Two pillow blocks stand side by side at the mixer's belt end, and this beam carries them across the rear legs. Sideways from the main shaft, the legs (35 mm angle, tops level) have outer faces at 275 left and 168 right. The main block, 48 mm wide, stands on the trough's 5 mm shelf and is centred at 0 with M14 bolts 121 apart; the countershaft's block is centred 187 left with M10 bolts 95 apart. Both bolt lines run 20 mm inside the legs' rear faces. Two 14 mm posts and the back plate of the belt cover need an upright face 25 mm behind the bolt line; the posts stand at 374 and 23 left, 25 below the beam's seat. Expect 500 N down on the main block and 400 N on the other; 300 beams a year.

A flat seat and an upright face at right angles are exactly what an angle gives. I take 50 x 50 x 5 mild steel. The seat is 50 wide for the 48 mm block and rests on the legs' tops, while the other flange hangs outside them and puts its face 25 mm behind the bolt line, where the cover's posts are welded. In the inner corner the rolled bar has a root radius of about 7 mm, and square top edges on the legs would foul it and hold the beam about 2 mm off both their tops and their rear faces. So I ask the legs' designer to bevel the rear edge of each rear leg's top 7 x 7 mm before the beam is welded on; the leg's side flange still carries the seat over the other 28 mm. The model below draws the beam with this radius, so that the bevels can be checked against it.

Over 408 mm between leg centres the two loads give about 58 N m under the main block. With 3.05 cm³ that is 19 MPa, so the section is chosen by the bearings, not by strength.

The beam is 558 mm long. It ends flush with the right leg but runs 115 mm past the left one, to reach the outer post. It is sawn square and drilled in a jig, so that both bearings' spacing comes from one tool: 15.5 mm holes for the M14 bolts and 11 mm for the M10. Then it is welded and painted.

CAD program (CadQuery, mm):

```python
"""Rear beam, lying along z: z runs left from the main shaft's centre line,
x down from the seat and y forward from the upright face."""

from math import sqrt
import cadquery as cq

RIGHT = 168
FOOT_T = 5
REAR_LEG = 490
BEAM, BEAM_T = 50, 5  # angles under the bearings
BEAM_ROOT = 7  # the rolled angle's root radius; the rear legs' tops need a 7 x 7 bevel to clear it
BEAM_Z = FOOT_T + REAR_LEG + BEAM_T
REAR_BEAM = (-390, RIGHT)
CLEAR = {6: 6.6, 8: 9, 10: 11, 14: 15.5}  # clearance holes
MAIN = dict(bore=30, height=42.9, length=165, width=48, base=17, bolts=121, bolt=14, slot=(21, 17), body=82, body_w=26, ring=42, ring_w=38.1, collar=22.2)
COUNTER = dict(bore=20, height=33.3, length=127, width=38, base=14, bolts=95, bolt=10, slot=(19, 13), body=63, body_w=20, ring=30, ring_w=31, collar=18.3)
SHELF_T = 5
AXIS_Z = BEAM_Z + SHELF_T + MAIN["height"]
MODULE = 5
GEAR = dict(teeth=63, shift=-0.5, face=30, bore=30, hub=64, length=50, screw=8, screw_at=41)
PINION = dict(teeth=12, shift=0.5, face=34, bore=20, hub=42, length=52, screw=6, screw_at=43)
COUNTER_Z = BEAM_Z + COUNTER["height"]
COUNTER_X = -round(sqrt((MODULE * (GEAR["teeth"] + PINION["teeth"]) / 2) ** 2 - (AXIS_Z - COUNTER_Z) ** 2))


def angle_bar(length, size, t, root, start=0):
    return (
        cq.Workplane("XY", origin=(0, 0, start))
        .polyline([(0, 0), (size, 0), (size, t), (t, t), (t, size), (0, size)])
        .close()
        .extrude(length)
        .edges(cq.selectors.NearestToPointSelector((t, t, start + length / 2)))  # inner corner
        .fillet(root)
    )


def block_bolts(block, x=0):
    return [x - block["bolts"] / 2, x + block["bolts"] / 2]


ends = REAR_BEAM
way = -1

part = angle_bar(ends[1] - ends[0], BEAM, BEAM_T, BEAM_ROOT, min(way * x for x in ends))
for block, centre in ((MAIN, 0), (COUNTER, COUNTER_X)):
    holes = (
        cq.Workplane("YZ")
        .pushPoints([(BEAM / 2, way * x) for x in block_bolts(block, centre)])
        .circle(CLEAR[block["bolt"]] / 2)
        .extrude(BEAM_T)
    )
    part = part.cut(holes)

result = part
```
